A bench dosing robot hangs its four pumps on horizontal members between two uprights. Design that member.

- The uprights' facing sides are 750 mm apart.
- A corner bracket, 20 mm wide, sits under each end. Its M5 screw is 43 mm from the upright.
- On the front, pump plates are held by M5 screws. They have keys 8 mm wide and 1.8 mm high that must stop them from tilting.
- On the rear, valve brackets and cases are held by M5 screws.
- Users must be able to move any of these along the member without drilling.
- Worst load: 50 N spread along the length, with less than 0.5 mm of sag.
- Laboratory bench, with splashes of salt solution.
- 30 a year.

Screws that can sit anywhere on three faces call for slots, so I take stock 30 x 30 mm profile in aluminium 6063-T6, with a slot in every face. Slot nuts give the M5 threads. The 8.2 mm slot mouth takes the plates' 8 mm keys with 0.2 mm of play, and the flat face leaves 5 mm on each side of a 20 mm bracket.

The section has about 29,000 mm⁴. Under 50 N spread over 750 mm, simply supported, it sags 5 x 50 x 750³ / (384 x 70,000 x 29,000) = 0.14 mm, well under the limit.

It is sawn to 750 mm, so the square ends butt against the uprights and set the frame's width. Anodising after sawing covers the cut ends as well, against the salt. Nothing is drilled or tapped: the brackets hold by the same slots.

CAD program (build123d, mm):

```python
"""Rail. Its length lies along z, with the origin on its axis, midway between the uprights."""

from build123d import *

SIDES = (-1, 1)
PROFILE, PROFILE_R, CORE_HOLE, CORNER_HOLE, CORNER_AT = 30, 2, 6.8, 4.2, 11.6
SLOT_W, SLOT_LIP, SLOT_ROOM, SLOT_SHOULDER, SLOT_DEEP, SLOT_FLOOR = 8.2, 2.2, 16.5, 5.3, 9, 9.1
FACE = PROFILE / 2
RAIL_L = 750


def mirrored(points):
    """The right half of an outline, closed by its mirror image."""
    return [*points, *[(-x, y) for x, y in reversed(points)]]


def square_pattern(pitch):
    return [(a * pitch / 2, b * pitch / 2) for a in SIDES for b in SIDES]


def profile_section():
    slot = mirrored([(SLOT_W / 2, FACE), (SLOT_W / 2, FACE - SLOT_LIP), (SLOT_ROOM / 2, FACE - SLOT_LIP), (SLOT_ROOM / 2, FACE - SLOT_SHOULDER), (SLOT_FLOOR / 2, FACE - SLOT_DEEP)])
    with BuildSketch() as section:
        RectangleRounded(PROFILE, PROFILE, PROFILE_R)
        with PolarLocations(0, 4):
            Polygon(*slot, align=None, mode=Mode.SUBTRACT)
        Circle(CORE_HOLE / 2, mode=Mode.SUBTRACT)
        with Locations(*square_pattern(2 * CORNER_AT)):
            Circle(CORNER_HOLE / 2, mode=Mode.SUBTRACT)
    return section.sketch


length = RAIL_L

with BuildPart() as part:
    extrude(profile_section(), length / 2, both=True)

result = part.part
```
